For rivets with a 2.8 mm mandrel, a rivet tool needs a screw-in front piece that takes the rivet's flange at 5.5 kN and, when the tool opens, parts two jaws to 3.2 mm. The aluminium nose, which yields near 160 MPa, has a flat front face and an M6 x 0.75 through thread 8 mm long with a 7 mm countersink. With the jaws parted as wanted, their tips lie 11.9 mm behind that face, and their 45 degree inner bevels start there 3.25 mm from the axis and run inward to the rear. The jaws sit in a case whose round mouth, 5.6 mm wide, then lies 8 mm behind the nose's face. Users turn the piece with a spanner opening of 10.15 mm, often in damp places; 50,000 a year.

The shank's length does the parting. Its end has a 45 degree cone starting at 1.75 mm radius, which meets the jaw bevels 1.5 mm behind the tips, so the shank is 11.9 + 1.5 = 13.4 mm long. Only the first 7.5 mm is threaded; beyond that it narrows to 5 mm, which leaves 0.3 mm all round in the case's 5.6 mm mouth.

The rivet presses the piece against the nose, so the seat carries the load and the thread does not. The hexagon's round 10 mm base over the 7 mm countersink leaves a 40 mm² ring: 5,500 / 40 = 137 MPa, below yield but with little in hand.

The bore is 3.2 mm, 0.4 mm over the mandrel. The hexagon has 4 mm of height for the spanner, then tapers to a 7 mm face for the rivet's flange. The piece is 23MnB4 steel, hardened for wear and zinc plated against damp.

The part in CadQuery (millimetres):

```python
"""Nosepiece 48."""

from math import hypot, radians, sqrt, tan
import cadquery as cq


def slope(angle):
    return tan(radians(angle))


EDGE = 0.5
NOSE_TIP = -44
BORE_FLOOR = -36
CASE_MOUTH = 5.6
MOUTH_L = 0.5
CONE = 10
JAW_TIP_R = 2.3
TIP_BEVEL = 45
TIP_LAND = 0.15
JAW_SEAT = 0.6  # lifted this far, as on the two thickest mandrels, a jaw's back matches the cone; on thinner ones its round shoulders bear
GROOVE_DEEP = 0.5


def jaw_at(lift):
    """Where a jaw's tip lies in the case when the jaw is lifted off the axis."""
    rise = lift if lift > JAW_SEAT else hypot(lift + (sqrt(3) - 1) * JAW_SEAT, JAW_SEAT) - JAW_SEAT
    return MOUTH_L + (JAW_TIP_R + rise - CASE_MOUTH / 2) / slope(CONE)


HEX_AF, HEX_H, HEX_FLAT_H, HEX_TOP_D = 10, 6.5, 4, 7
THREAD_D = 6
THREAD_L = 7.5
PILOT_D = 5
NOSEPIECES = {2.4: 1.7, 3.2: 2.2, 4.0: 2.7, 4.8: 3.2}  # ISO 15977 blind rivet: bore for its mandrel


def turned(*profile):
    """A round piece from its (r, z) profile."""
    return cq.Workplane("XZ").polyline(profile).close().revolve(360, (0, 0, 0), (0, 1, 0))


def nosepiece_profile(rivet):
    """(r, z) from the inner tip to the face on which the rivet's flange bears; the shank is as long as parts the jaws to its bore."""
    tip, lift, corner = NOSEPIECES[rivet] / 2 + TIP_LAND, NOSEPIECES[rivet] / 2 - GROOVE_DEEP, HEX_AF / sqrt(3)
    shank = round(BORE_FLOOR - NOSE_TIP + jaw_at(lift) + (JAW_TIP_R - TIP_LAND + lift - tip) * slope(TIP_BEVEL), 1)
    return [(tip, -shank), (PILOT_D / 2, -shank + (PILOT_D / 2 - tip) * slope(TIP_BEVEL)), (PILOT_D / 2, -THREAD_L),
            (THREAD_D / 2, -THREAD_L + (THREAD_D - PILOT_D) / 2), (THREAD_D / 2, 0), (HEX_AF / 2, 0), (corner, EDGE),
            (corner, HEX_FLAT_H), (HEX_TOP_D / 2, HEX_H)]


rivet = 4.8

bore, profile = NOSEPIECES[rivet], nosepiece_profile(rivet)
blank = turned((bore / 2, profile[0][1]), *profile, (bore / 2, HEX_H))
hexagon = cq.Workplane("XY").polygon(6, 2 * HEX_AF / sqrt(3)).extrude(3 * HEX_H, both=True)

result = blank.intersect(hexagon)
```
